A small servo arm turns on this piece, which sits on the base servo's horn above a car's deck. Datum: the turning axis and the underside; x runs fore and aft.

- Horn: hub 7.2 mm across on the axis, its lower end flush with the underside. Its two arms lie along x, their undersides 3 mm higher, with 1.7 mm tapping screws at x = ±13.5.
- Two uprights stand on top, their mid-planes at y = ±21.2. Each has two tabs, 4.6 × 3 mm, at x = ±8.5, and an M3 screw from below at x = 0.
- Four skids push in from below, each with prongs 9.8 × 3 mm in section: at x = ±24.8 (long side along y) and y = ±28.6 (long side along x).
- Loads: 0.18 N m of turning, 0.16 N m of tipping fore and aft.
- Room: an 80 mm circle.
- 3,000 a year, for indoor use. Pupils assemble it and take it apart.

Everything that meets this piece comes through it at right angles, so a flat plate will do. The horn's arms start 3 mm above the underside, which fixes the thickness. I laser-cut it from 3 mm acrylic.

The hub hole is 7.4 mm, a slip fit that centres the disc. The horn's screws pass 2.2 mm holes, only 0.5 mm over their threads, so they also clock it: 0.25 mm of play at 13.5 mm is 1.1° each way.

The uprights' slots are 4.9 × 3.3 mm, 0.3 over the tabs, to cover a sheet that varies by 0.15 and a cut that varies by 0.1. The skids' slots are 10 × 3.3 mm. Between an upright's slots and the side skid's, about 4 mm of sheet remains.

A diameter of 70 mm leaves 4.3 mm outside the outermost slot corners and stays well within the 80 mm circle. Two 3 mm holes at the horn's inner screw places and four M3 holes are spare.

The part in FreeCAD (millimetres):

```python
"""Turntable disc."""

import FreeCAD as App
import Part
from FreeCAD import Vector

SHEET = 3  # extruded, within 0.15
TAB_PLAY = 0.3  # outlasts the cut's 0.1 and the sheet's 0.15
SLOT_W = SHEET + TAB_PLAY
M3_HOLE = 3.2
GAP = 39.4  # between the uprights
HORN_HUB_D = 7.2
HORN_HOLES = (6, 8.5, 11, 13.5, 16)  # from the axis, as moulded in each arm of the servo's horn
HUB_HOLE = HORN_HUB_D + 0.2
TAPPING_HOLE = 2.2
SPARE_HORN_HOLE = 3
INNER_SCREW, OUTER_SCREW = HORN_HOLES[1::2]
DISC_D = 70
SPARE_HOLE_AT = (16.6, 20.2)
SKID_AT = (24.8, 28.6)  # fore and aft, and to each side
SKID_SLOT_L = 10
UPRIGHT_W = 21.6
UPRIGHT_TAB = 4.6
UPRIGHT_TAB_AT = (UPRIGHT_W - UPRIGHT_TAB) / 2
SIDE_Y = (GAP + SHEET) / 2


def hole(d, x=0, y=0):
    return Part.makeCylinder(d / 2, SHEET, Vector(x, y, 0))


def slot(length, x, y):
    return Part.makeBox(length, SLOT_W, SHEET, Vector(x - length / 2, y - SLOT_W / 2, 0))


def horn_seat(arms):
    """Holes for a horn's hub, at the origin, and for its two screws: both in a single arm, one in each of two."""
    seat = [hole(HUB_HOLE)]
    for k in range(arms):
        for screw in (
            hole(TAPPING_HOLE, OUTER_SCREW),
            hole(TAPPING_HOLE if arms == 1 else SPARE_HORN_HOLE, INNER_SCREW),
        ):
            screw.rotate(Vector(0, 0, 0), Vector(0, 0, 1), 360 / arms * k)
            seat.append(screw)
    return seat


cuts = horn_seat(2)
for side in (-1, 1):
    cuts.append(hole(M3_HOLE, 0, side * SIDE_Y))  # the uprights' feet
    for end in (-1, 1):
        cuts.append(slot(UPRIGHT_TAB + TAB_PLAY, end * UPRIGHT_TAB_AT, side * SIDE_Y))
        cuts.append(hole(M3_HOLE, end * SPARE_HOLE_AT[0], side * SPARE_HOLE_AT[1]))
for k in range(4):
    skid = slot(SKID_SLOT_L, 0, SKID_AT[(k + 1) % 2])
    skid.rotate(Vector(0, 0, 0), Vector(0, 0, 1), 90 * k)
    cuts.append(skid)

disc = Part.makeCylinder(DISC_D / 2, SHEET).cut(cuts)

result = disc
Part.show(result)
```
